Each half of a split tube furnace's casing needs a carrier inside both ends for the heater's liner, the end cap and the terminals, which makes four a furnace and 1,200 a year. With x from the tube's axis, y from the parting plane and depth from the shell's end, the shell is 257 mm wide inside and 113.5 mm deep with 6.5 mm corners; the liner, a half octagon 162 mm across flats, passes through and hangs by M4 ears whose backs lie at y 9, x ±97, depth 10, and cover strips reach in to y 19 at x ±109 to ±110. M4 cap screws stand at (±120, 60) and (0, 105), driven from inside at the top and from outside at the bottom, an M4 earth stud at (60, 96), 10 mm terminal bushes on faces at y 44, x ±100, depth 40, and, at the bottom, M8 door switches or their magnets in pairs, one at x ±102, depth 25, the other in a 10 mm hole at x ±100, depth 40.

The neighbours meet this plate on faces at different depths, and bent sheet reaches them all in one piece. It is laser cut from 1.5 mm DC01, bent, welded into the shell and powder coated.

The opening is 163 mm across flats, 0.5 mm clear of the liner. Two short tabs, 20 mm wide, fold from the front edge and put their faces at y 9, against the ears.

The terminals sit 44 mm back, 32 mm behind the front edge. Their tabs are therefore cut out of the plate itself and folded inward, each leaving a window of 24 × 54 mm. At 50 mm long they leave 5 mm of steel beyond the bush hole.

The cap holes are 5.4 mm. That takes the shank of an M4 clinch nut and also lets an M4 screw pass, so one plate serves top and bottom. Notches 5 mm wide give the strips' 1 mm flanges 2 mm on each side.

CAD program (build123d, mm):

```python
"""Saddle. End plate of a shell: it takes a cap, the inner shell's ears and two terminals.

Drawn as a top one; z counts from the shell's middle, so its end lies at z 125 and depth is 125 - z.
"""

import math
from build123d import *

SHEET = 1.5  # casings; bends have an inside radius of one thickness unless another is named
THIN = 1  # stainless pieces inside the body
CLINCH = {3: (4.2, 6.3, 1.5), 4: (5.4, 7.9, 2), 5: (6.4, 8.7, 2), 6: (8.7, 11, 4)}  # shank, body, height
BODY_W, BODY_D, BODY_H = 260, 230, 320
BODY_R = 8  # upright corners
CAP_H = 35
RETURN = 18  # flanges of shell and cap lug
SIDE, BACK, SHELL_TOP = BODY_W / 2, BODY_D / 2, BODY_H / 2 - CAP_H
CAP_LUG_IN = 10
CAP_LUG_Y = 60
CAP_SPOTS = [(CAP_LUG_IN - SIDE, CAP_LUG_Y), (0, BACK - CAP_LUG_IN), (SIDE - CAP_LUG_IN, CAP_LUG_Y)]
FIBRE_R = 80
STRIP_FLANGE = 19
EAR_X = 97
EAR_Y = 8
EAR_Z = 115
EAR_W = 14
POST_X, POST_Y, POST_Z, POST_HOLE = 100, 44, 85, 10  # saddle tabs for terminals and interlock
EARTH_SPOT = (60, 96)
REED_X = 102
REED_Z = 100
REED_HOLE = 8.4
UP = (Align.CENTER, Align.CENTER, Align.MIN)
CUT = Mode.SUBTRACT
Y = Vector(0, 1, 0)
Z = Vector(0, 0, 1)
BOTH = (-1, 1)


def facing(way, *point):
    """A place whose z axis points the given way."""
    return Plane(origin=point, z_dir=way).location


def outline(points, plane=Plane.XY):
    """A sketch through corner points."""
    return plane * Face(Wire.make_polygon(points))


def span(u0, u1, v0, v1, plane=Plane.XY):
    """A rectangular sketch between limits."""
    return outline([(u0, v0), (u1, v0), (u1, v1), (u0, v1)], plane)


def folded(points, thickness, plane=Plane.XY, radii=None):
    """The section of a bent sheet that lies to the left of the points; radii names larger inside radii by point."""
    line = [Vector(p) for p in points]
    normals = [Z.cross(b - a).normalized() for a, b in zip(line, line[1:])]
    pairs = list(zip([normals[0], *normals], [*normals, normals[-1]]))
    other = [p + (a + b) * (thickness / (1 + a.dot(b))) for p, (a, b) in zip(line, pairs)]
    with BuildSketch() as section:
        Polygon(*line, *other[::-1], align=None)
        for k, (a, b) in enumerate(pairs[1:-1], 1):
            radius = (radii or {}).get(k, thickness)
            inner, outer = (other[k], line[k]) if a.cross(b).Z > 0 else (line[k], other[k])
            fillet(section.vertices().sort_by_distance(inner)[0], radius)
            fillet(section.vertices().sort_by_distance(outer)[0], radius + thickness)
    return plane * section.sketch


def half_octagon(flat, start):
    """Corners of the heater's outline, from right to left."""
    short = flat * math.tan(math.radians(22.5))
    return [(flat, start), (flat, short), (short, flat), (-short, flat), (-flat, short), (-flat, start)]


EAR_SCREWS = [facing(-Y, s * EAR_X, EAR_Y, EAR_Z) for s in BOTH]

half, face, tab = SIDE - SHEET, EAR_Y + THIN, 20
edge, low = face + 2 * SHEET, POST_Z - tab / 2
with BuildPart() as saddle:
    with BuildSketch(Plane.XY.offset(SHELL_TOP)) as blank:
        add(span(-half, half, edge, BACK - SHEET))
        fillet(blank.vertices().group_by(Axis.Y)[-1], BODY_R - SHEET)
        Polygon(*half_octagon(FIBRE_R + THIN + 0.5, 0), align=None, mode=CUT)
        with Locations(*[(s * POST_X, POST_Y - 2 * SHEET) for s in BOTH]):
            Rectangle(tab + 4, SHELL_TOP - low + 4, align=UP[1:], mode=CUT)  # the long tabs are bent out of these windows
        for s in BOTH:  # the flanges of the cover strips pass here
            add(span(*sorted((s * (EAR_X + tab / 2), s * (SIDE - RETURN))), 0, STRIP_FLANGE + 2), mode=CUT)
        with Locations(*CAP_SPOTS):
            Circle(CLINCH[4][0] / 2, mode=CUT)
        with Locations(*[(s * EARTH_SPOT[0], EARTH_SPOT[1]) for s in BOTH]):
            Circle(4 / 2, mode=CUT)
    extrude(amount=-SHEET)
    for s in BOTH:
        short = [(edge + SHEET, SHELL_TOP), (face, SHELL_TOP), (face, EAR_Z - EAR_W / 2)]
        long = [(POST_Y + SHEET, low), (POST_Y + SHEET, SHELL_TOP), (POST_Y - 3 * SHEET, SHELL_TOP)]
        extrude(folded(short, SHEET, Plane.YZ.offset(s * EAR_X)), amount=tab / 2, both=True)
        extrude(folded(long, SHEET, Plane.YZ.offset(s * POST_X)), amount=tab / 2, both=True)
    with Locations(*EAR_SCREWS):
        Hole(CLINCH[4][0] / 2, THIN + SHEET)
    for x, z, d in ((POST_X, POST_Z, POST_HOLE), (REED_X, REED_Z, REED_HOLE)):
        with Locations(*[facing(-Y, s * x, POST_Y, z) for s in BOTH]):
            Hole(d / 2, SHEET)

result = saddle.part
```
